A control cabinet at the rear of a transfer cart must be closed against dust, yet come open when a fuse has blown. Its opening is framed by a flat lip, 1448 x 278 mm outside and 24 wide, with a 3 mm rubber strip stuck on. Counted from the middle, M5 nuts sit in the lip in two rows 130 mm up and down, every 220 mm from -660 to 660, with one more at 715 on each side. The skirt round it leaves 1460 mm of width, a rail lies 144 above the middle, and the cart's rear face is 55 mm behind the lip. There is no load but the screws' pull; 60 lids a year.

A flat sheet is all this needs, because the lip behind it is already stiff and straight. I use 2 mm DC01, laser cut and powder coated. It weighs about 6 kg, so one person can hold it and start the screws.

The outline matches the lip, 1448 x 278 mm. That covers the whole rubber strip and leaves 6 mm to the skirt at each end and 5 mm under the rail, enough to lift the lid straight out. Corners are rounded to 5 mm so that they hold their powder and do not cut hands.

Sixteen holes follow the nuts. They are 6.6 mm for M5 screws, and the 1.6 mm of play lets a long lid and a folded box go together without reaming. The screws press the strip from 3 to 2.5 mm. I add no hinge: the lid comes right away and leaves the full opening free.

The part in CadQuery (millimetres):

```python
"""Cabinet lid."""

import cadquery as cq

CLEARANCE = {3: 3.4, 4: 4.5, 5: 5.5, 6: 6.6, 8: 9, 10: 11, 12: 13.5, 16: 17.5, 20: 22}  # ISO 273


def grid_of(xs, ys):
    return [(x, y) for x in xs for y in ys]


def both(size):
    return (-size, size)


CABINET = (1400, 230, 180)
CABINET_T = 2
CABINET_LIP = 24
LID = (CABINET[0] + 2 * CABINET_LIP, CABINET[1] + 2 * CABINET_LIP, CABINET_T)
LID_BOLTS = grid_of(range(-660, 661, 220), both(LID[1] / 2 - 9)) + grid_of(both(LID[0] / 2 - 9), (0,))


def flat_plate(size, radius, *holes):
    """A rectangle with round corners and sets of holes: (points, diameter)."""
    plate = cq.Workplane("XY").box(*size, centered=(True, True, False))
    if radius:
        plate = plate.edges("|Z").fillet(radius)
    for points, diameter in holes:
        plate = plate.faces(">Z").workplane(origin=(0, 0, 0)).pushPoints(points).hole(diameter)
    return plate


result = flat_plate(LID, 5, (LID_BOLTS, CLEARANCE[6]))
```
